Carrier gas has to reach the bottom of a cup of liquid precursor and bubble up through it. This piece takes it there from the valve above. Heights are from the cup's inner floor.
- Valve outlet, 316L: a round socket facing down, 6.4 mm bore, mouth at 62.4 mm, floor at 68.4 mm. A 3.8 mm passage opens in its floor.
- Cup: 34.8 mm bore. The socket's axis is 10.3 mm off the cup's axis.
- No more than 4 mL of liquid may stay below the point where gas leaves.
- Flow area at least that of a 3 mm hole.
- The joint is made from below and must not leak.
- Wetted by precursor, rinsed with solvent, baked at 120 °C.
- 200 a year.

A straight length of stock tube does all of this. Instrument tube of 6.35 x 1.24 mm fits the 6.4 mm socket, and its 3.87 mm bore carries on the 3.8 mm passage without a throttle. 316L matches the valve, to which the tube is welded at the socket's mouth.

The length follows from the gap at the floor. The cup's area is 951 mm², so 4 mL is 4.2 mm deep, and the gap must stay below that. I take 3 mm, which leaves 2.9 mL and keeps 1.2 mm in hand for a cup that comes out a little deep. The gap's own area, π x 3.87 x 3 = 36 mm², is three times the bore's, so it does not hold the gas back.

That makes the tube 68.4 - 3 = 65.4 mm long, cut and faced square at both ends.

CAD program (build123d, mm):

```python
"""Dip tube: z runs up from its lower end, 3 mm above the cup's inner floor.

FLANGE_Z, LID_Z, LID_TOP and VALVE_Z are heights above the cup's underside, 1.6 mm below that floor.
"""

from build123d import *

FLANGE_T = 12.7
RECESS_DEPTH = 1.2
FLANGE_GAP = 0.1  # between the faces, with the bolts tight
CUP_H = 52
BOTTOM_T = 1.6
VALVE_RISE, BOSS_PROUD = 11.6, 2  # the stem above the lid; the lower boss's tip under the lid's recess
LOWER_BOSS_END = VALVE_RISE + FLANGE_T - RECESS_DEPTH + BOSS_PROUD
SOCKET_DEPTH = 6
TUBE_D, TUBE_WALL = 6.35, 1.24  # 1/4 x 0.049 in tube
DIP_GAP = 3  # over the cup's floor
FLANGE_Z = CUP_H + FLANGE_T
LID_Z = FLANGE_Z + FLANGE_GAP
LID_TOP = LID_Z + FLANGE_T
VALVE_Z = LID_TOP + VALVE_RISE
LOWER_SOCKET = LOWER_BOSS_END - SOCKET_DEPTH
DIP_TUBE_LEN = VALVE_Z - LOWER_SOCKET - BOTTOM_T - DIP_GAP
outside = TUBE_D
bore = TUBE_D - 2 * TUBE_WALL
length = DIP_TUBE_LEN

with BuildPart() as part:
    with BuildSketch():
        Circle(outside / 2)
        Circle(bore / 2, mode=Mode.SUBTRACT)
    extrude(amount=length)

result = part.part
```
